When a punch press spindle couples to a tool station, this part makes sure that it does so at one angle only. Its rear face (0) rests on the spindle's end; a 30 mm bore holds it up to 15 mm, and an 8 x 7 mm key, opposite an M8 set screw at 9.5 mm, runs 14 mm into it, its base 11 mm from the axis. When coupled, the station's recess has its floor at 35 mm. A tang rises from it to 29 mm, 5.5 mm wide at the crest with 60 degrees between its flanks, and lies 26 degrees clockwise from the set screw's line, seen from the station. A quarter turn further on, from 8 mm off centre, a ledge rises to 26 mm. Neighbouring lugs carry the torque, but a wrong angle puts up to 820 N on the end face. Scale is about; make 150 a year.

The end face lands on hard steel when the angle is wrong by a quarter or half turn, so the driver is 42CrMo4 with induction-hardened jaws. It is turned, then the notch and keyway are milled and the shank is ground to 29.98 mm for a slip fit.

At 34.5 mm long it stops 0.5 mm above the recess floor. A flat-bottomed V notch, 6 mm deep, leaves the same 0.5 mm along the axis to the tang. A step 9 mm deep, from 7.5 mm off centre, clears the ledge. Turned by half a revolution, the broad jaw meets the ledge 8.5 mm early, on about 125 mm²: 820 / 125 = 7 MPa.

The cost of this layout is the narrow jaw, only 1.3 mm wide at its tip, so it should not carry torque. A shallow round spot takes the set screw.

CAD program (CadQuery, mm):

```python
"""Driver."""

from math import cos, pi, radians, sin, tan
import cadquery as cq

EDGE = 0.5
SLIP_FIT = 0.02
KEY_W = 8
KEY_H = 7
KEY_SUNK = 4
CENTRE_D = 3  # 60 degree centre holes
CENTRE_DEPTH = CENTRE_D * cos(pi / 6)
SEAT_D = 30
SEAT_L = 18
NOSE_KEY_L, SPOT_D, SPOT_DEPTH = 28, 10, 1  # one key for spindle, sleeve and driver
ROOT_R = 0.5
SET_SCREWS = (9, 27.5)
DRIVER_L, NOTCH_W, NOTCH_DEPTH, NOTCH_FLANK, NOTCH_ANGLE = 34.5, 5.5, 6, 30, -26
STEP_OFF, STEP_DEPTH = 7.5, 9


def side(r, z, across=0, way=1):
    """A place on the +X side (way -1: the -X side), looking outward, with its x along the axis."""
    return cq.Plane(origin=(way * r, across, z), xDir=(0, 0, 1), normal=(way, 0, 0))


body = cq.Workplane("XY").circle((SEAT_D - SLIP_FIT) / 2).extrude(DRIVER_L).faces("<Z").chamfer(EDGE)

turn = radians(NOTCH_ANGLE)
across_notch = cq.Plane(origin=(0, 0, 0), xDir=(-sin(turn), cos(turn), 0), normal=(cos(turn), sin(turn), 0))
notch_top = NOTCH_W / 2 + NOTCH_DEPTH * tan(radians(NOTCH_FLANK))
notch = (
    cq.Workplane(across_notch)
    .polyline([
        (-notch_top, DRIVER_L),
        (-NOTCH_W / 2, DRIVER_L - NOTCH_DEPTH),
        (NOTCH_W / 2, DRIVER_L - NOTCH_DEPTH),
        (notch_top, DRIVER_L),
    ])
    .close()
    .extrude(SEAT_D, both=True)
)
step = (
    cq.Workplane(across_notch)
    .center(-STEP_OFF - SEAT_D / 4, DRIVER_L - STEP_DEPTH + SEAT_D / 4)
    .placeSketch(cq.Sketch().rect(SEAT_D / 2, SEAT_D / 2).vertices().fillet(ROOT_R))
    .extrude(SEAT_D, both=True)
)

centre = cq.Workplane(
    obj=cq.Solid.makeCone(0, CENTRE_D / 2, CENTRE_DEPTH, cq.Vector(0, 0, DRIVER_L - NOTCH_DEPTH - CENTRE_DEPTH))
)

keyway = cq.Workplane(side(SEAT_D / 2 - KEY_SUNK, 0, way=-1)).slot2D(NOSE_KEY_L, KEY_W).extrude(KEY_H)
spot = cq.Workplane(side(SEAT_D / 2 - SPOT_DEPTH, SET_SCREWS[1] - SEAT_L)).circle(SPOT_D / 2).extrude(KEY_H)

result = body.cut(notch).cut(step).cut(centre).cut(keyway).cut(spot)
```
